We need the blade that stays still in a pair of hair cutting scissors, 3,000 a year. Datum: pivot axis at x = y = 0, tip toward −x, edge toward +y, z = 0 between the blades, +z outward.

- Tip at x = −69, 1 mm thick or less; 50 mm of sharp edge.
- The opposing edge runs from (−7, −5.2) to (−69, −0.4). The tips overlap by 0.8 mm when shut. The blades may touch only where the edges cross and at x = 16.
- Soft stainless handle: flat butt face, z = 0 to 3, through (25, 4.2), its normal turned 35° from x toward y. Its sides meet the face at (23.7, 6.1) and (26.9, 1.5).
- Pivot screw: 3.42 mm square, corners on a 4.47 mm circle. It slides but must not turn.
- A spring's peg, 2.2 mm wide, dips 1.35 mm into the outer face from x = 13 to 15.7.
- Load: 30 N, 73 mm behind the pivot.
- Wet hair and disinfectant; six months between sharpenings.

The edge must be hard and resist rust, and the steel must weld to a soft stainless handle. I take 420, laser-cut from plate a little thicker than the 3 mm butt face, machined soft, welded, then hardened to 55 HRC, ground and honed.

The edge runs from (−7, 5.2) to (−69, 0.4), which gives the 0.8 mm overlap. An R12 convex bevel starts at 45° and runs out in a radius at the heel. The outer face tapers from x = −20 to 0.8 mm at the tip.

To keep the faces apart, the inner face is bowed by up to 0.245 mm between tip and x = 16. An R100 hollow follows the bow behind a 0.2 mm land and rises out at x = 16, where its rim bears.

The screw gets a broached 3.5 mm square with R0.4 corners, 0.08 mm of play. The peg gets a blind hole, 3.5 mm across and 1.7 mm deep, at x = 14.5. The blade is weakest at the butt face, where 30 N × 48 mm on about 9 mm³ gives 160 MPa, little for hardened 420.

The model, in CadQuery:

```python
"""Still blade."""

import math
import cadquery as cq

THICK = 3
CROWN = 0.8  # the sides are widest at the inner face, and fall in by this at the outer faces
BLADE_LENGTH, TIP_THICK, TIP_R = 69, 0.8, 1.8
TAPER_X = -20  # the outer face starts to fall toward the tip
HEEL, POINT = (-7, 5.2), (-BLADE_LENGTH, 0.4)  # ends of the cutting edge
EDGE_ANGLE, CONVEX_R, RUN_OUT_R = 45, 12, 2
LAND, HOLLOW_WIDTH, HOLLOW_R = 0.2, 10.4, 100  # honed line along the edge, and the hollow behind it
HOLLOW_END, HOLLOW_RISE, RIDE_X = 6, 0.15, 16  # the hollow runs on past the pivot, then out in a half moon at the ride
BOW = [(-BLADE_LENGTH, 0), (-63, 0.11), (-55, 0.2), (-40, 0.245), (-20, 0.2), (0, 0.105), (RIDE_X, 0)]
SEAM_AT, SEAM_ANGLE = (25, 4.2), 35  # butt weld between blade and handle, polished flush
SHOULDER, RIDE = (-7, 5.5), (10, -6.1)
NOSE = [SHOULDER, (-72, 3)], [(-72, 3), (-72, -1.1)], [(-72, -1.1), (-40, -3.4), (-7, -5.5), RIDE]
FINGER_OUTLINE = (
    *NOSE,
    [RIDE, (12.3, -6), (14.4, -4.9), (17, -2.6), (21.5, 0.3), (27, 1.5), (34, 2.7), (42, 3.85), (50, 4.2), (55.5, 3.7),
     (58.7, 2), (60.6, -0.9), (62.5, -2.9), (65, -3.9), (69, -4.3), (74, -4.5), (80, -2.8), (84.5, 0.4), (88, 4.4), (91.7, 9.3),
     (95, 14.5), (96.3, 20.5), (96.1, 28)],
    [(96.1, 28), (93.2, 28)],
    [(93.2, 28), (93.4, 20.5), (92.4, 15.4), (90.2, 12.6), (87, 12.3), (83, 14.3), (78, 16.6), (72, 17.3), (66, 15.7),
     (61.3, 12.2), (57.5, 9.2), (51, 7.6), (42, 7.1), (32, 6.4), (22, 6), (10, 5.8), SHOULDER],
)
SQUARE = 3.5
SQUARE_R = 0.4
PEG_HOLE_X, PEG_HOLE_D, PEG_HOLE_DEPTH = 14.5, 3.5, 1.7
FAR = 100  # reach of the through cuts
UP = cq.Vector(0, 0, 1)
SEAM = cq.Plane(
    cq.Vector(SEAM_AT),
    cq.Vector(math.cos(math.radians(SEAM_ANGLE)), math.sin(math.radians(SEAM_ANGLE)), 0),
    UP,
)  # x runs into the handle
ALONG_EDGE = cq.Vector(POINT) - cq.Vector(HEEL)
EDGE = cq.Plane(cq.Vector(HEEL), UP.cross(ALONG_EDGE), ALONG_EDGE)  # across the blade: x into the steel, y up
CONVEX_CENTRE = (CONVEX_R * math.sin(math.radians(EDGE_ANGLE)), -CONVEX_R * math.cos(math.radians(EDGE_ANGLE)))
HOLLOW_CENTRE = (LAND + HOLLOW_WIDTH / 2, -math.sqrt(HOLLOW_R**2 - HOLLOW_WIDTH**2 / 4))
# profile planes of the two grinds: x into the steel, y along the edge, which is the axis
CONVEX, HOLLOW = (
    cq.Plane(EDGE.toWorldCoords(centre), EDGE.xDir, cq.Vector(0, 0, -1)) for centre in (CONVEX_CENTRE, HOLLOW_CENTRE)
)


def rim(outline, inset=0):
    """The wire of an outline, moved inward by inset."""
    ring = [p for run in outline for p in run[:-1]]
    moved = {}
    for a, b, c in zip([ring[-1], *ring], ring, [*ring[1:], ring[0]]):
        m, n = (UP.cross(cq.Vector(q) - cq.Vector(p)).normalized() for p, q in ((a, b), (b, c)))
        moved[b] = cq.Vector(b) + (m + n) * (inset / (1 + m.dot(n)))
    edges = []
    for run in outline:
        lengths = [0]
        for p, q in zip(run, run[1:]):
            lengths.append(lengths[-1] + math.dist(p, q))
        edges.append(cq.Edge.makeSpline([moved[p] for p in run], parameters=lengths))
    return cq.Wire.assembleEdges(edges)


def crowned(outline):
    """A whole half with rounded sides."""
    levels = (-THICK, CROWN), (0, 0), (THICK, CROWN)
    return cq.Workplane(obj=cq.Solid.makeLoft(
        [rim(outline, inset).moved(cq.Location((0, 0, z))) for z, inset in levels]
    ))


def along_bow(radius, share):
    """A radius that grows by a share of the bow, from tip to ride, as (radius, distance from the heel)."""
    return cq.Edge.makeSpline(
        [cq.Vector(radius + share * z, (x - HEEL[0]) / EDGE.zDir.x, 0) for x, z in BOW],
        parameters=[x for x, z in BOW],
    )


def convex_line():
    """The bevel's profile about its axis: it follows the bow, then runs out in a radius at the shoulder."""
    line = along_bow(CONVEX_R, math.cos(math.radians(EDGE_ANGLE)))
    corner = line.positionAt(HEEL[0], mode="parameter")
    bevel = line.trim(-BLADE_LENGTH, HEEL[0] + RUN_OUT_R * EDGE.zDir.x)
    run_out = cq.Edge.makeTangentArc(bevel.endPoint(), bevel.tangentAt(1), corner + cq.Vector(RUN_OUT_R, 0, 0))
    return [bevel, run_out]


def hollow_line():
    """The hollow's profile about its axis: it follows the bow, then rises out of the steel."""
    line = along_bow(HOLLOW_R, 1)
    deep = line.trim(-BLADE_LENGTH, HOLLOW_END)
    rise = cq.Edge.makeTangentArc(deep.endPoint(), deep.tangentAt(1), line.endPoint() - cq.Vector(HOLLOW_RISE, 0, 0))
    return [deep, rise]


def beside(line, radius):
    """The area between a profile, run on past the tip, and a radius."""
    tip, end = line[0].startPoint(), line[-1].endPoint()
    rest = cq.Wire.makePolygon(
        [end, cq.Vector(radius, end.y, 0), cq.Vector(radius, FAR, 0), cq.Vector(tip.x, FAR, 0), tip]
    )
    return cq.Sketch().face(cq.Wire.assembleEdges([*line, *rest.Edges()]))


def tip_waste():
    """What is cut away where the back rounds into the point."""
    centre = cq.Workplane("XY", origin=(POINT[0] + TIP_R, POINT[1], 0))
    return (
        centre.moveTo(-FAR / 2, 0).rect(FAR, FAR).extrude(THICK, both=True)
        .cut(centre.circle(TIP_R).extrude(THICK, both=True))
    )


def blade(outline):
    """A ground blade from tip to seam, without its holes."""
    blade_side = cq.Workplane(SEAM).moveTo(-FAR / 2, 0).rect(FAR, 2 * FAR).extrude(2 * THICK)
    taper = (
        cq.Workplane("XZ")
        .moveTo(0, THICK)
        .lineTo(TAPER_X, THICK, forConstruction=True)
        .tangentArcPoint((-BLADE_LENGTH, TIP_THICK), relative=False)
        .lineTo(-FAR, TIP_THICK)
        .lineTo(-FAR, FAR)
        .lineTo(TAPER_X, FAR)
        .close()
        .extrude(FAR, both=True)
    )
    bow = (
        cq.Workplane("XZ")
        .spline(BOW, parameters=[x for x, z in BOW])
        .lineTo(RIDE_X, -THICK)
        .lineTo(-BLADE_LENGTH, -THICK)
        .close()
        .extrude(FAR, both=True)
    )
    # convex bevel, which runs out in a radius at the shoulder
    convex = (
        cq.Workplane(CONVEX)
        .placeSketch(beside(convex_line(), CONVEX_R + 2 * THICK))
        .revolve(360, (0, 0, 0), (0, 1, 0))
    )
    # hollow, with a land along the edge
    hollow = (
        cq.Workplane(HOLLOW)
        .placeSketch(beside(hollow_line(), HOLLOW_R - THICK))
        .revolve(360, (0, 0, 0), (0, 1, 0))
    )
    return (
        crowned(outline)
        .intersect(blade_side)
        .cut(taper)
        .cut(bow)
        .cut(convex)
        .cut(hollow)
        .cut(tip_waste())
    )


square_hole = cq.Workplane("XY").rect(SQUARE, SQUARE).extrude(THICK).edges("|Z").fillet(SQUARE_R)
peg_hole = cq.Workplane("XY", origin=(PEG_HOLE_X, 0, THICK)).circle(PEG_HOLE_D / 2).extrude(-PEG_HOLE_DEPTH)

result = blade(FINGER_OUTLINE).cut(square_hole).cut(peg_hole)
```
